Each of the two drive wheels of a warehouse robot that carries 1000 kg needs a tread on its aluminium rim, 164 mm in diameter and 50 mm wide, with the axle 90 mm above the floor. The wheel carries about 3 kN standing, runs at up to 1.6 m/s, passes up to 120 N m, and often turns on the spot on dry indoor floors, where braking asks a friction of 0.45; it must leave a wheel arch of 100 mm radius free. The yearly need is 800.

Axle height and rim leave a ring 8 mm thick, 180 mm outside and 50 wide. It clears the arch by 10 mm. What remains to choose is the material, how it holds and the edges.

TPU resists the scrubbing of turns on the spot, grips a dry floor and can be moulded straight onto the rim. The rim is primed and laid in the mould, so the tread is bonded over its whole seat. At 120 N m the bond carries 120 / 0.082 = 1460 N over π x 164 x 50 = 25,800 mm², or 0.06 MPa. A plain cylindrical seat is therefore enough, without grooves or keys.

The tread is flat, for the largest contact. Its two outer edges have a radius of 2.5, because a sharp edge would tear first when the wheel scrubs or climbs a sill. The friction of 0.45 should be measured on the customers' floors.

The part in build123d (millimetres):

```python
"""Tyre. The axle lies along z, and the wheel's outer face is z = 0."""

from build123d import *

AXLE_Z = 90
WHEEL_W = 50
TYRE_T = 8
TYRE_EDGE = 2.5
LOW = (Align.CENTER, Align.CENTER, Align.MIN)


def bores(spots, d, z0, z1, plane=Plane.XY):
    """Cuts plain holes between two levels of a plane."""
    with Locations(*[plane * Pos(x, y, min(z0, z1)) for x, y in spots]):
        Cylinder(d / 2, abs(z1 - z0), align=LOW, mode=Mode.SUBTRACT)


RIM_D = 2 * (AXLE_Z - TYRE_T)

with BuildPart() as p:
    with Locations((0, 0, -WHEEL_W)):
        Cylinder(AXLE_Z, WHEEL_W, align=LOW)
    fillet(p.edges().filter_by(GeomType.CIRCLE), TYRE_EDGE)
    bores([(0, 0)], RIM_D, -WHEEL_W, 0)

result = p.part
```
